This is the see-through upper part of a wafer pod, washed in water and dried at up to 60 °C; 5,000 a year. Sizes are from the centre of its foot. It stands between port guides of 283.16 x 292.7 mm, inside corners up to R22.22, and is clamped on 10 mm flats left and right. It closes over a 261 x 270.6 mm door and bends a gasket lip by 1.4 mm; the lip's top is at 19 mm, on a 249.5 x 258.5 mm line, R18.25. Two 3.5 mm keying pins on the door, at (±124, 128.5), reach up to 22.3 mm and need holes in the flange. Eight latch prongs, 8 mm wide, reach out to y = ±143 at x = ±57.25 and ±71.75, and pull down at 7.5 mm height with 76 N in all. Inside, a cassette reaches 222 mm. A hold-down hangs on 6 mm posts at (±90, -88), and a retainer frame on M5 screws at (±72.5, 110), 234 mm up. Handles stand at (±113.5, ±119), 154 mm up; one may lift the full 45 N, 27 mm outboard. A robot flange needs six 4.2 mm screws on top, 92 x 45 mm apart.

Clear PC shows the wafers and stands the 60 °C drying. Injection moulding forms the shell, flange, skirt and bosses in one piece, so nothing is joined that could leak. Walls are 3.5 mm, and 3.2 mm in the skirt, with 0.75 to 1 degree of draft.

A tapered edge, about 1 mm wide at its tip, hangs under the flange to 17.6 mm and bends the gasket's lip. Eight pockets in the skirt, 10 x 9 mm, give the prongs their ledges at 7.5 mm; they open sideways, so two slides form them. Bevelled ribs in the skirt lead the door in and centre it.

The upper corners are notched, and the handle bosses stand in the notches, each tied to two walls. One-sided lifting puts 45 x 27/2 = 608 N·mm on a boss 9.1 mm across at its top, about 9 MPa. All screw holes are blind. The frame's seats slope 0.8 degrees, which tips the frame against the wall.

The part in CadQuery (millimetres):

```python
"""Dome."""

import cadquery as cq
from math import radians, tan

DRAFT, FINE_DRAFT = 1, 0.6
PLAY = 0.3  # between moulded pieces that run
RIB = 2
BASE_X, BASE_Y, BASE_R = 141.3, 146, 22.5  # SEMI E19.4 port guides: 283.16 x 292.7 at least, with inside corners of up to R22.22
HEIGHT, WALL, DOME_DRAFT = 254, 3.5, 0.75
FLANGE_Z, SKIRT_WALL = 19.5, 3.2
BODY_X, BODY_Y, BODY_R = 126.5, 131, 20
NOTCH_X, NOTCH_Y, NOTCH_R, SHOULDER_R, SHELF_Z = 103.5, 111, 5, 9, 152
WELL_X, WELL_Y, WELL_Z = 107, 112, 141.5
PANEL_X, PANEL_Y, PANEL_Z, BAND_Y, BAND_RISE = 72.5, 58, 253.2, 121, 1.5
ROOF_FALL, SIDE_RUN, END_RUN, EAVE_R = 6.5, 67.5, 106, 5
GATE_PAD_D = 22
ROOF_BOSS_PITCH, ROOF_BOSS_D, ROOF_BOSS_Z = (92, 45), 9, 244
EAVE_BOSS_Y, EAVE_BOSS_D, EAVE_BOSS_Z, EAVE_PAD_Z = 117, 11, 234, 250
FRAME_BOSS_Y, FRAME_BOSS_D = 110, 12  # ahead of the links, so that a straight driver passes them
SKIRT_RIB_T, SKIRT_RIB_W, LEAD_Z, LEAD_ANGLE = 2.4, 8.4, 6, 40
END_RIBS_X, SIDE_RIBS_Y = (-107, -32, 32, 107), (-114, -67, 0, 67, 114)
GUSSET_X, GUSSET_Z = 61.5, 40
LATCH_X, PRONG_PITCH = 64.5, 14.5
POCKET_W, POCKET_H, LEDGE_Z = 10, 9, 7.5
KEY_X = 124
KEY_Y = 128.5
KEY_HOLE_D = 5.5
SEAL_X, SEAL_Y, SEAL_R = BODY_X - WALL / 2, BODY_Y - WALL / 2, BODY_R - WALL / 2
GROOVE_Z = 15
GASKET_H = 4
SQUEEZE = 1.4  # by which the sealing edge bends the lip; about 0.6 is left midway along a side of a loaded pod that is carried
DOOR_X = 130.5
DOOR_Y = 135.3
DOOR_GAP = 0.5
THIN = 2.5
HANDLE_Z = 154
HANDLE_BOSS_X = 113.5
HANDLE_BOSS_Y = 119
FRAME_Y = 121.5
EAR_DRAFT, FRAME_LEAN = 0.5, 0.3  # the dome's seats slope by both, so that the screws spring the stand-off pins against the wall
HOLD_Y = -88
HOLD_X = 90
POST_D = 6
POST_LENGTH = 8
POST_SEAT_Z = 236.5
LARGE_PILOT = 3.7
LARGE_CLEAR = 4.6
FRAME_SCREW_D, THREAD_DEPTH = 5, 12.5
RING_CORD = 1.5
RING_SEAT = 1.1
RING_ROOM = 0.8


def sides(x, y=0):
    """Two places, left and right."""
    return [(-x, y), (x, y)]


def corners(x, y):
    """Four places, one in each quadrant."""
    return sides(x, -y) + sides(x, y)


def placed(body, points):
    """Copies of a body at the given points."""
    return cq.Workplane("XY").pushPoints(points).eachpoint(lambda place: body.val().moved(place))


def rounded(length, width, radius):
    """A rectangle with round corners."""
    return cq.Sketch().rect(length, width).vertices().fillet(radius)


def drafted(sketch, start, end, draft=DRAFT):
    """Extrudes a sketch from height start to height end, up or down, narrowing as it goes."""
    body = cq.Workplane("XY").placeSketch(sketch).extrude(abs(end - start), taper=draft)
    if end < start:
        body = body.mirror("XY")
    return body.translate((0, 0, start))


def block(length, width, start, end, radius=0, draft=DRAFT):
    """A drafted pad, rib or pocket."""
    plan = rounded(length, width, radius) if radius else cq.Sketch().rect(length, width)
    return drafted(plan, start, end, draft)


def boss(d, start, end, draft=DRAFT):
    """A drafted boss or recess."""
    height = abs(end - start)
    cone = cq.Solid.makeCone(
        d / 2, d / 2 - height * tan(radians(draft)), height, cq.Vector(0, 0, start), cq.Vector(0, 0, end - start)
    )
    return cq.Workplane(obj=cone)


def pin(d, start, end):
    """A straight pin or pin hole."""
    return cq.Workplane("XY", origin=(0, 0, min(start, end))).circle(d / 2).extrude(abs(end - start))


def seal_outline(offset):
    """The line of the seal, grown by offset."""
    return rounded(2 * (SEAL_X + offset), 2 * (SEAL_Y + offset), SEAL_R + offset)


def seal_ring(at, width, start, end, draft=FINE_DRAFT):
    """A band along the seal whose two sides close in from start to end."""
    inside = seal_outline(at - width / 2 + abs(end - start) * tan(radians(draft)))
    return drafted(seal_outline(at + width / 2), start, end, draft).cut(drafted(inside, end, start, draft))


def hipped_roof(top):
    """All that lies under a flat panel with four slopes."""
    panel = rounded(2 * PANEL_X, 2 * PANEL_Y, 4)
    eaves = rounded(2 * (PANEL_X + SIDE_RUN), 2 * (PANEL_Y + END_RUN), 10)
    slopes = (
        cq.Workplane("XY", origin=(0, 0, top - ROOF_FALL))
        .placeSketch(eaves, panel.moved(cq.Location(cq.Vector(0, 0, ROOF_FALL))))
        .loft(ruled=True)
    )
    return cq.Workplane("XY").placeSketch(eaves).extrude(top - ROOF_FALL).union(slopes)


def dome_form(inset):
    """The dome above its flange: the outside at inset 0, the room at inset WALL."""
    bx, by, nx, ny = BODY_X - inset, BODY_Y - inset, NOTCH_X - inset, NOTCH_Y - inset
    plan = (  # notched corners take the handles
        cq.Sketch()
        .polygon([
            (bx, -ny), (bx, ny), (nx, ny), (nx, by), (-nx, by), (-nx, ny), (-bx, ny),
            (-bx, -ny), (-nx, -ny), (-nx, -by), (nx, -by), (nx, -ny), (bx, -ny),
        ])
        .vertices(">X or <X or >Y or <Y")
        .fillet(SHOULDER_R - inset)
        .reset()
        .vertices(cq.selectors.BoxSelector((-nx - 1, -ny - 1, -1), (nx + 1, ny + 1, 1)))
        .fillet(NOTCH_R + inset)
        .reset()
    )
    form = drafted(plan, FLANGE_Z, FLANGE_Z + HEIGHT, DOME_DRAFT)
    form = form.intersect(hipped_roof(PANEL_Z - BAND_RISE - inset))
    walls = form.faces().filter(lambda face: abs(face.normalAt().z) < 0.1)
    form = walls.edges().filter(lambda e: EAVE_BOSS_Z < e.Center().z < HEIGHT).fillet(EAVE_R - inset)

    # raised band across the roof
    band = block(2 * (PANEL_X + WALL - inset), 2 * (BAND_Y + WALL - inset), EAVE_BOSS_Z + 5, HEIGHT, 8 - inset, draft=15)
    form = form.union(band.intersect(hipped_roof(PANEL_Z - inset)))

    form = form.union(block(2 * bx, 2 * by, FLANGE_Z, SHELF_Z - inset, BODY_R - inset, DOME_DRAFT))
    well = block(2 * (BODY_R + inset), 2 * (BODY_R + inset), SHELF_Z - inset, WELL_Z - inset, NOTCH_R + inset)
    form = form.cut(placed(well, corners(WELL_X + BODY_R, WELL_Y + BODY_R)))
    if not inset:
        form = (
            form.edges()
            .filter(lambda e: abs(e.Center().z - WELL_Z) < 0.1)
            .filter(lambda e: abs(e.Center().x) > HANDLE_BOSS_X and abs(e.Center().y) > HANDLE_BOSS_Y)
            .fillet(2)
        )
    return form


def latch_pocket():
    """One window in the +y skirt, open to the outside; a prong rests on its floor."""
    window = cq.Workplane("ZX", origin=(0, DOOR_Y + DOOR_GAP, LEDGE_Z + POCKET_H / 2)).placeSketch(
        rounded(POCKET_H, POCKET_W, 0.8)
    )
    return window.extrude(BASE_Y - DOOR_Y, taper=-FINE_DRAFT).union(window.extrude(-1))


def prong_places():
    return [(side * LATCH_X + k * PRONG_PITCH / 2, 0) for side in (-1, 1) for k in (-1, 1)]


flange_top, roof_under = FLANGE_Z + WALL, PANEL_Z - WALL
ear_seat = EAVE_BOSS_Z - (FRAME_Y - FRAME_BOSS_Y) * tan(radians(EAR_DRAFT))
rib_x, rib_y = DOOR_X + DOOR_GAP + SKIRT_RIB_W / 2, DOOR_Y + DOOR_GAP + SKIRT_RIB_W / 2

dome = block(2 * BASE_X, 2 * BASE_Y, 0, flange_top, BASE_R).faces(">Z").edges().fillet(3)
dome = (
    dome.union(dome_form(0))
    .cut(block(2 * (BASE_X - SKIRT_WALL), 2 * (BASE_Y - SKIRT_WALL), 0, FLANGE_Z, BASE_R - SKIRT_WALL))
    .cut(dome_form(WALL))
    .union(seal_ring(0, 2, FLANGE_Z, GROOVE_Z + GASKET_H - SQUEEZE, 15))  # sealing edge
)

# Ribs in the skirt centre the door
end_ribs = [(x, side * rib_y) for x in END_RIBS_X for side in (-1, 1)]
side_ribs = [(side * rib_x, y) for y in SIDE_RIBS_Y for side in (-1, 1)]
dome = dome.union(placed(block(SKIRT_RIB_T, SKIRT_RIB_W, FLANGE_Z, 1), end_ribs))
dome = dome.union(placed(block(SKIRT_RIB_W, SKIRT_RIB_T, FLANGE_Z, 1), side_ribs))

# Four double latch pockets, cored from above, and a gusset over each
latches = corners(LATCH_X, rib_y)
dome = dome.union(placed(block(PRONG_PITCH + POCKET_W + 6, SKIRT_RIB_W, FLANGE_Z, LEDGE_Z - 3), latches))
dome = dome.cut(placed(block(PRONG_PITCH + POCKET_W, 5, flange_top, flange_top - 3, 1, draft=3), latches))
lead = DOOR_GAP + LEAD_Z * tan(radians(LEAD_ANGLE))  # ribs and pockets are bevelled and lead the door in
dome = dome.cut(block(2 * (DOOR_X + lead), 2 * (DOOR_Y + lead), 0, LEAD_Z + 1, BASE_R, LEAD_ANGLE))
pockets = placed(latch_pocket(), prong_places())
dome = dome.cut(pockets).cut(pockets.rotate((0, 0, 0), (0, 0, 1), 180))
dome = dome.union(placed(block(3.5, 5.5, flange_top, GUSSET_Z), corners(GUSSET_X, BODY_Y + 1)))
dome = dome.cut(placed(pin(KEY_HOLE_D, FLANGE_Z, flange_top), sides(KEY_X, KEY_Y)))

# Blind bosses for the handles, each tied to two walls
handle_bosses = corners(HANDLE_BOSS_X, HANDLE_BOSS_Y)
dome = (
    dome.union(placed(block(4, THIN, WELL_Z, SHELF_Z - 0.5), corners(WELL_X + 1, HANDLE_BOSS_Y)))
    .union(placed(block(THIN, 5, WELL_Z, SHELF_Z - 0.5), corners(HANDLE_BOSS_X, WELL_Y + 1.5)))
    .union(placed(boss(9.5, WELL_Z, HANDLE_Z), handle_bosses))
    .cut(placed(boss(LARGE_PILOT, HANDLE_Z, WELL_Z - 0.8, FINE_DRAFT), handle_bosses))
)

# Gate pad, and six blind bosses for a robot flange
gate_pad = cq.Workplane(obj=cq.Solid.makeCone(GATE_PAD_D / 2, GATE_PAD_D / 4, HEIGHT - PANEL_Z))
dome = dome.union(gate_pad.translate((0, 0, PANEL_Z))).cut(gate_pad.translate((0, 0, roof_under)))
roof_bosses = corners(ROOF_BOSS_PITCH[0] / 2, ROOF_BOSS_PITCH[1]) + sides(ROOF_BOSS_PITCH[0] / 2)
dome = (
    dome.union(placed(block(RIB, 2 * ROOF_BOSS_PITCH[1], roof_under, ROOF_BOSS_Z + 2), sides(ROOF_BOSS_PITCH[0] / 2)))
    .union(placed(boss(ROOF_BOSS_D, roof_under, ROOF_BOSS_Z), roof_bosses))
    .cut(placed(boss(LARGE_PILOT, PANEL_Z, ROOF_BOSS_Z + THIN, FINE_DRAFT), roof_bosses))
)

# Four bosses at the eaves: the near two take a card holder, the far two the retainer frame
near = sides(PANEL_X, -EAVE_BOSS_Y)
dome = (
    dome.union(placed(block(RIB, 5, EAVE_PAD_Z - 5, EAVE_BOSS_Z + 1), sides(PANEL_X, -EAVE_BOSS_Y - 6.5)))
    .union(placed(boss(EAVE_BOSS_D, EAVE_PAD_Z - WALL, EAVE_BOSS_Z), near))
    .union(placed(boss(EAVE_BOSS_D - 0.5, EAVE_PAD_Z - WALL, EAVE_PAD_Z, draft=5), near))
    .cut(placed(boss(LARGE_CLEAR, EAVE_PAD_Z, EAVE_BOSS_Z + 3, FINE_DRAFT), near))
)
far = sides(PANEL_X, FRAME_BOSS_Y)
far_rib = block(RIB, BODY_Y - FRAME_BOSS_Y - 10, EAVE_PAD_Z - WALL, EAVE_BOSS_Z + 1)
slope = (  # sloping seat for the frame's ear
    pin(FRAME_BOSS_D, 0, -2).rotate((0, 0, 0), (1, 0, 0), EAR_DRAFT + FRAME_LEAN).translate((0, 0, ear_seat))
)
dome = (
    dome.union(placed(far_rib, sides(PANEL_X, (FRAME_BOSS_Y + BODY_Y) / 2)))
    .union(placed(boss(FRAME_BOSS_D, EAVE_PAD_Z - THIN, ear_seat - 1), far))
    .cut(placed(slope, far))
    .cut(placed(pin(FRAME_SCREW_D, EAVE_BOSS_Z, EAVE_BOSS_Z + THREAD_DEPTH), far))
    .cut(placed(pin(FRAME_SCREW_D + 2 * RING_CORD + RING_ROOM, ear_seat - 1, EAVE_BOSS_Z + RING_SEAT), far))
)
# with the wall, this rib makes a slot for the frame's edge
dome = dome.union(
    block(80, RIB, EAVE_PAD_Z - WALL, EAVE_BOSS_Z + 3).translate((0, FRAME_Y - PLAY - RIB / 2, 0))
)

# Bosses for the hold-down
dome = dome.union(placed(boss(POST_D + 5, roof_under - 2, POST_SEAT_Z), sides(HOLD_X, HOLD_Y)))
dome = dome.cut(placed(pin(POST_D, POST_SEAT_Z, POST_SEAT_Z + POST_LENGTH + 1), sides(HOLD_X, HOLD_Y)))

result = dome
```
